We need the wall that divides the two stages of a rotary vane vacuum pump, 1,000 a year. It sits in an iron housing's 170 mm bore against a step down to 166 mm, and fills the 66 mm between two rotor drums that run 0.03 mm off its faces. Measured from the bore's axis, the rotors' axis lies 20 mm higher; there the wall carries a pressed-in bronze bush, 55 mm outside and 66 mm long, which needs oil at mid-length. The oil comes straight down through the top of the housing, and a hollow 6 x 40 mm spring pin, half of it in the housing, carries it across the joint. Either face can see 1 bar more than the other, in oil at up to 80 °C. No screws may pass through the housing wall, and no pore in it may link the two stages.

One bar over the whole face is 0.1 MPa x π x 85² = 2.3 kN, and it can push the wall off its step into a rotor 0.03 mm away. With no screws allowed, I shrink the wall in. Its rim is 0.07 mm over the 170 mm bore, which I estimate holds at least 8 kN at the worst limits; that is still to be tested. A 2 mm long lead on the end that enters first guides it into the heated housing.

The blank is continuously cast iron, sound through its thickness and growing with the iron housing when warm. It is turned, then bored 55 mm at 20 mm off centre, with a small lead-in for the bush. A 4 mm hole runs from that bore up towards the rim. Its outer 22 mm, which take the pin's lower 20 mm, are opened to 6 mm only once the wall sits cold in the housing: one drill goes through both, so that the holes line up. Rim and both faces are ground with the bush in place, so that wall and bush end flush.

CAD program (build123d, mm):

```python
"""Partition. Shrunk into the bore against its step; a hollow pin lines the oil way across the joint. z runs along the bore from the wall's middle, y up."""

from build123d import *

BORE_D = 170
OFFSET = 20
PARTITION_L = 66
OILWAY_D = 4
PARTITION_PRESS = 0.07
BUSH_D = 55
BUSH_LEAD = 1.5
PIN_D = 6
PIN_SEAT_L = 22
UP = (0, 0, 1)
RIGHT = (1, 0, 0)
BACK = (0, 1, 0)
FRONT = (0, -1, 0)


def facing(at, way):
    """A plane at a point, with its z along way; on planes parallel to z its y points along +z."""
    return Plane(at, x_dir=RIGHT if abs(Vector(way).Z) == 1 else Vector(UP).cross(Vector(way)), z_dir=way)


def outline(points, plane=Plane.XY):
    """A sketch through corners (u, v) or (u, v, radius)."""
    corners = [p[:2] for p in points]
    if sum(a[0] * b[1] - a[1] * b[0] for a, b in zip(corners, corners[1:] + corners[:1])) < 0:
        corners.reverse()
    with BuildSketch(plane) as sketch:
        Polygon(*corners, align=None)
        for u, v, radius in (p for p in points if len(p) == 3):
            fillet(sketch.vertices().sort_by_distance((u, v, 0))[0], radius)
    return sketch.sketch


def turned(points, at=(0, 0, 0), way=UP, mode=Mode.ADD):
    """Revolves corners (r, z) about way through at."""
    frame = facing(at, way)
    revolve(outline(points, Plane(at, x_dir=frame.x_dir, z_dir=-frame.y_dir)), Axis(at, way), mode=mode)


def bored(points, at, way):
    """A round hole through corners (r, z), at one place or at each of a list."""
    with BuildPart() as tool:
        turned(points)
    with Locations([facing(place, way) for place in (at if isinstance(at, list) else [at])]):
        add(tool.part, mode=Mode.SUBTRACT)


def drill(at, way, d, depth, point=False):
    bored([(0, 0), (d / 2, 0), (d / 2, depth), (0, depth + 0.3 * d * point)], at, way)


r, seat, h = (BORE_D + PARTITION_PRESS) / 2, BUSH_D / 2, PARTITION_L / 2
with BuildPart() as wall:
    turned([(0, -h), (r - 0.6, -h), (r, 2 - h), (r, h - 0.3), (r - 0.3, h), (0, h)])
    turned([(0, -h), (seat, -h), (seat, h - BUSH_LEAD), (seat + 0.3, h), (0, h)], (0, OFFSET, 0), mode=Mode.SUBTRACT)
    drill((0, OFFSET, 0), BACK, OILWAY_D, r)
    drill((0, r, 0), FRONT, PIN_D, PIN_SEAT_L, point=True)

result = wall.part
```
